A sprung wheel unit rocks about this pin, ±2 degrees, whenever the robot crosses an uneven floor.

Measured from the middle of the pin:
- Two fixed plates, each 10 mm thick with a reamed 20 mm hole, have their inner faces at ±52 mm.
- The rocker's two bronze bushes, bored 20.02 mm, are centred at ±39 mm.
- An M6 set screw in one plate presses on the pin at 57 mm, and must be enough to hold it.
- Either bush may load the pin with 2 kN.
- There is 5 mm of free room beyond each plate.
- The pin must slide out for service, from one side: past the plate without the set screw, once the battery beyond it is lifted out.

Dry warehouse, some dust. Quantity: 1,000 a year.

Bending is mild: 2 kN acts 18 mm from the plate's middle, which makes 36 N·m, or 46 MPa in a 20 mm bar. Plain C45 is ample, so fit and wear decide the rest.

The pin is turned from bar and ground to 19.97 mm. That leaves 0.03 mm in the plates' holes, so it slides in by hand, and 0.05 mm in the bushes. Without a head or shoulder it can be ground in one pass from end to end, and can enter from either side. The set screw holds it.

On a plain pin the screw's point dents the ground surface, and a rim raised by more than 0.03 mm jams in the holes, so that the pin may not slide out again. It therefore has a flat under the screw, 0.5 mm deep and 8 mm long, centred 57 mm from the middle. Round the screw's 4 mm point, a rim can rise 0.3 mm there before it reaches the surface. The flat is milled before the pin is ground, so that grinding takes off the burr.

The flat must lie at the screw's end and face the screw, but the plate hides it. A punch mark on the pin's other end face, in line with the flat, shows the fitter which way to turn the pin.

It is 128 mm long. The plates' outer faces are 124 mm apart, so 2 mm stands out at each end. The 1 mm chamfers then lie outside the holes, and both plates bear over their full thickness, the screw's plate on the side opposite the flat.

CAD program (CadQuery, mm):

```python
"""Pivot pin."""

import cadquery as cq

SLIP = 0.03  # comes off a shaft that slides into a reamed bore
PIN_D = 20

PIN_L = 128
SCREW_Z, FLAT_L, FLAT_DEPTH = 57, 8, 0.5  # a flat keeps the rim of the set screw's dent below the ground surface

pin = cq.Workplane("XY").cylinder(PIN_L, (PIN_D - SLIP) / 2).faces("<Z or >Z").edges().chamfer(1)

# milled before grinding; the other end is punch-marked in line with it
flat = cq.Workplane("XY").box(PIN_D, 2 * FLAT_DEPTH, FLAT_L).translate((0, (PIN_D - SLIP) / 2, SCREW_Z))

result = pin.cut(flat)
```
